This is the left support of a breaker's switching mechanism, 1000 a year. Datum: the mechanism's centre line, the breaker's middle (y, upward) and the mounting face (z, forward). Its inner face stands 54 mm left of the centre line. Three M6 screws hold it to the base 67.5 mm left, at y 3, -17 and -112; on its way in, the support must pass a part that stands 75 mm left. As (y, z) it carries 10 mm pins at (25, 150), (47.6, 167.9) and (-88, 122), the first with about 1.3 kN and the last with 1.0 kN. It also carries a swinging yoke's M6 pivot screw at (-26, 95) with 1.25 kN, and the M6 screw of a stop bar at (-116, 150). A 30 mm square bar passes through, sweeping y -94 to -42 and z 57 to 98.5. It works in dry, greased surroundings.

The pivots lie in one plane and the screws in another at right angles, so the plate is an L: 3 mm steel, laser-cut, bent once and zinc plated. The foot is 20.5 mm wide, so it passes its neighbour on the way in with 0.5 mm to spare.

The swinging bar cuts the wall's lower half in two. I let the wall straddle it with an arch from y -96 to -39, 102 mm high, which clears the sweep by 2 to 3.5 mm. Two legs remain, with two screws under one and one under the other.

The heaviest pin load, 1.3 kN, bears on 10 x 3 mm, or 43 MPa. The yoke's 1.25 kN on an M6 screw makes 1250 / (6 x 3) = 69 MPa. Both are modest for this steel.

The pin holes are reamed and the yoke's hole is tapped. Above the pivots, the outline follows the holes with rounded corners.

The model, in FreeCAD:

```python
"""Left side plate."""

import math

import FreeCAD as App
import Part
from FreeCAD import Vector

SCREW_D = 6
CLEAR = 7
M6_CLEAR = 6.6
BARRIER_X = 80
OPEN_ANGLE = 22
MECH_T = 3
PIN_D = 10
CARRIER_TOP = 33
CROSSBAR_SIZE = 30
CROSSBAR_Y = -7
CHEEK_X, CHEEK_H, FOOT_SCREWS = 54, 182, [(67.5, y) for y in (3, -17, -112)]  # inside of the side plates
SHUTTER_X = 75
HUB_D = 16
TRIP_ANGLE = 18
POLE_PIVOT = Vector(-50, 35, 0)
YOKE_PIVOT, CRADLE_PIVOT, LATCH_PIVOT = Vector(-26, 95, 0), Vector(25, 150, 0), Vector(-88, 122, 0)
STOP_BAR = Vector(-116, 150, 0)

XY = App.Rotation()
XZ = App.Rotation(Vector(1, 0, 0), 90)
YZ = App.Rotation(Vector(1, 1, 1), 120)


def turned(point, angle):
    return App.Rotation(Vector(0, 0, 1), angle).multVec(Vector(point[0], point[1], 0))


CRADLE_STOP = CRADLE_PIVOT + turned((HUB_D, 24), -TRIP_ANGLE)
CROSSBAR_HEEL = POLE_PIVOT + turned((CROSSBAR_Y - CROSSBAR_SIZE / 2, CARRIER_TOP + CROSSBAR_SIZE), OPEN_ANGLE)


def outline(plane, *corners):
    """A polygon; a corner's third number is its radius."""
    points = [plane.multVec(Vector(corner[0], corner[1], 0)) for corner in corners]
    ends, arcs = [], []
    for i, corner in enumerate(corners):
        point = points[i]
        if len(corner) < 3:
            ends.append((point, point))
            arcs.append(None)
            continue
        r = corner[2]
        before = (points[i - 1] - point).normalize()
        after = (points[(i + 1) % len(points)] - point).normalize()
        half = before.getAngle(after) / 2
        start = point + before * (r / math.tan(half))
        end = point + after * (r / math.tan(half))
        middle = point + (before + after).normalize() * (r / math.sin(half) - r)
        ends.append((start, end))
        arcs.append(Part.Arc(start, middle, end).toShape())
    edges = []
    for i, arc in enumerate(arcs):
        if arc:
            edges.append(arc)
        edges.append(Part.LineSegment(ends[i][1], ends[(i + 1) % len(ends)][0]).toShape())
    return Part.Face(Part.Wire(edges))


def holes(points, d, depth, plane=XY):
    """Holes square to a plane, to that depth on both sides of it."""
    normal = plane.multVec(Vector(0, 0, 1))
    return [
        Part.makeCylinder(d / 2, 2 * depth, plane.multVec(Vector(point[0], point[1], 0)) - normal * depth, normal)
        for point in points
    ]


def make_right_side_plate():
    """Straddles the crossbar."""
    back = CROSSBAR_HEEL.x - 2
    section = outline(
        XZ,
        (CHEEK_X, CHEEK_H),
        (CHEEK_X, 0, 2 * MECH_T),
        (SHUTTER_X - 0.5, 0),
        (SHUTTER_X - 0.5, MECH_T),
        (CHEEK_X + MECH_T, MECH_T, MECH_T),
        (CHEEK_X + MECH_T, CHEEK_H),
    )
    plate = section.translated(Vector(0, 130, 0)).extrude(Vector(0, -260, 0))
    arch = (back, 0), (back, 102, 6), (-39, 102, 3), (-39, 0)
    ear = (-100, 140, 5), (-106, STOP_BAR.y + 10, 8), (-126, STOP_BAR.y + 10, 8)
    side = outline(YZ, (-126, 0), *arch, (12, 0), (12, 80, 10), (62, 146, 10), (62, CHEEK_H, 12), (36, CHEEK_H, 10), (-6, 152, 20), *ear)
    plate = plate.common(side.extrude(Vector(BARRIER_X, 0, 0)))
    return plate.cut(
        holes([CRADLE_PIVOT, CRADLE_STOP, LATCH_PIVOT], PIN_D, BARRIER_X, YZ)
        + holes([YOKE_PIVOT], SCREW_D, BARRIER_X, YZ)
        + holes([STOP_BAR], M6_CLEAR, BARRIER_X, YZ)
        + holes(FOOT_SCREWS, CLEAR, MECH_T)
    )


right = make_right_side_plate()

result = right.mirror(Vector(0, 0, 0), Vector(1, 0, 0))
Part.show(result)
```
